- Takes the motor's drive to the rear axle of a toy car, in an open spur stage that pupils look at and count.
- Positions are measured outward from the car's centreline.
- Pinion: 18 teeth, module 1, 20°, profile shift +0.4, face from 19.35 to 25.7 mm, centres 28.2 mm apart with 0.2 mm of that as play.
- Axle: 3.175 mm steel; ridges 3.23 mm over their tips start at 21 mm and run outward.
- The wheel's hub pushes the gear home at 26 mm.
- The rail's outer face is at 19 mm. The gear also limits the axle's sideways slide on this side, with 0.5 mm left free.
- The floor is 24 mm below the axle.
- Torque: 5.3 mN m at stall. Pushed on by hand, run dry.
- 10,000 a year.

Centres of 28.2 mm less 0.2 of play leave 38 teeth against the pinion's 18. A shift of -0.4 balances the pinion's, and the tips come to 39.2 mm across, 4.4 mm off the floor. The stall torque puts only 5.3/19 = 0.28 N on the teeth, so a 3.5 mm face is ample. It overlaps the pinion by 3.2 mm and stays well away from the rail.

Acetal runs dry at this load, and a mould gives teeth, hub and bore in one shot. All three sit in the same half of the mould, so they run true to each other.

The hub makes the gear 6.5 mm long overall and stops 0.5 mm short of the rail, which sets the float without another part. Only the outer 4 mm of the bore grips, at 3.16 mm. The rest is 3.4 mm and guides the gear square onto the axle before any force is needed. Inside the toothed rim the web thins to 2.2 mm.

The model, in CadQuery:

```python
"""Axle gear. The outer face is z = 0, and z points to the rail, which the long hub bears on."""

from math import acos, cos, degrees, hypot, pi, radians, sin, tan
import cadquery as cq

DECK_W = 38
LEAD_IN = 0.4  # chamfer at the mouth of a bore
PRESS_BORE_D = 3.16
END_PLAY = 1
HUB_X = 26  # inner end of the wheel hubs
THRUST_X = (DECK_W + END_PLAY) / 2
INSIDE_R = 0.5
DRAFT = 1.5
MODULE, PRESSURE_ANGLE, ROOT_R = 1, 20, 0.3
SHIFT = 0.4
TOOTH_THINNING = 0.08
GEAR_TEETH = 38
GEAR_X, GEAR_W = -HUB_X, 3.5  # outer face, which the wheel's hub pushes home, and width
GEAR_RIM_D, GEAR_HUB_D, GEAR_WEB = 30, 6.8, 2.2
GEAR_GRIP_L, GEAR_PILOT_D = 4, 3.4  # the rest of the bore only guides the gear onto the axle


def polar(radius, angle):
    return radius * cos(radians(angle)), radius * sin(radians(angle))


def toothed_disc(teeth, shift, width):
    """Involute teeth, the first one on +x."""
    pitch_r = MODULE * teeth / 2
    base_r, tip_r, root_r = pitch_r * cos(radians(PRESSURE_ANGLE)), pitch_r + (1 + shift) * MODULE, pitch_r - (1.25 - shift) * MODULE
    thickness = MODULE * (pi / 2 + 2 * shift * tan(radians(PRESSURE_ANGLE))) - TOOTH_THINNING

    def involute(r):
        return tan(acos(base_r / r)) - acos(base_r / r)

    def half_angle(r):
        return degrees(thickness / (2 * pitch_r) + involute(pitch_r) - involute(r))

    start_r = max(base_r, root_r + 1.5 * ROOT_R)
    radii = [start_r + (tip_r - start_r) * (k / 4) ** 1.5 for k in range(5)]
    foot = half_angle(start_r)
    pitch = 360 / teeth

    outline = cq.Workplane("XY").moveTo(*polar(root_r, -foot))
    for k in range(teeth):
        a = k * pitch
        rising = [polar(r, a - half_angle(r)) for r in radii]
        falling = [polar(r, a + half_angle(r)) for r in reversed(radii)]
        outline = (
            outline.lineTo(*rising[0])
            .spline(rising[1:], includeCurrent=True)
            .threePointArc(polar(tip_r, a), falling[0])
            .spline(falling[1:], includeCurrent=True)
            .lineTo(*polar(root_r, a + foot))
            .threePointArc(polar(root_r, a + pitch / 2), polar(root_r, a + pitch - foot))
        )
    return (
        outline.close()
        .extrude(width)
        .edges("|Z")
        .filter(lambda e: abs(hypot(e.Center().x, e.Center().y) - root_r) < 0.01)
        .fillet(ROOT_R)
    )


hub_end = -GEAR_X - THRUST_X
recess = GEAR_W - GEAR_WEB
rim = cq.Solid.makeCone(
    GEAR_RIM_D / 2 - recess * tan(radians(2 * DRAFT)), GEAR_RIM_D / 2, recess, cq.Vector(0, 0, GEAR_WEB)
)
hub = (
    cq.Workplane("XY", origin=(0, 0, GEAR_WEB))
    .circle(GEAR_HUB_D / 2)
    .extrude(hub_end - GEAR_WEB, taper=DRAFT)
)
grip_lead = (GEAR_PILOT_D - PRESS_BORE_D) / 2 / tan(radians(30))
bore = (
    cq.Workplane("XZ")
    .polyline([
        (0, 0),
        (PRESS_BORE_D / 2, 0),
        (PRESS_BORE_D / 2, GEAR_GRIP_L - grip_lead),
        (GEAR_PILOT_D / 2, GEAR_GRIP_L),
        (GEAR_PILOT_D / 2, hub_end - LEAD_IN),
        (GEAR_PILOT_D / 2 + LEAD_IN, hub_end),
        (0, hub_end),
    ])
    .close()
    .revolve(360, (0, 0), (0, 1))
)

result = (
    toothed_disc(GEAR_TEETH, -SHIFT, GEAR_W)
    .cut(cq.Workplane(obj=rim))
    .union(hub)
    .edges("%CIRCLE")
    .filter(lambda e: abs(e.Center().z - GEAR_WEB) < 0.01)
    .fillet(INSIDE_R)
    .cut(bore)
)
```
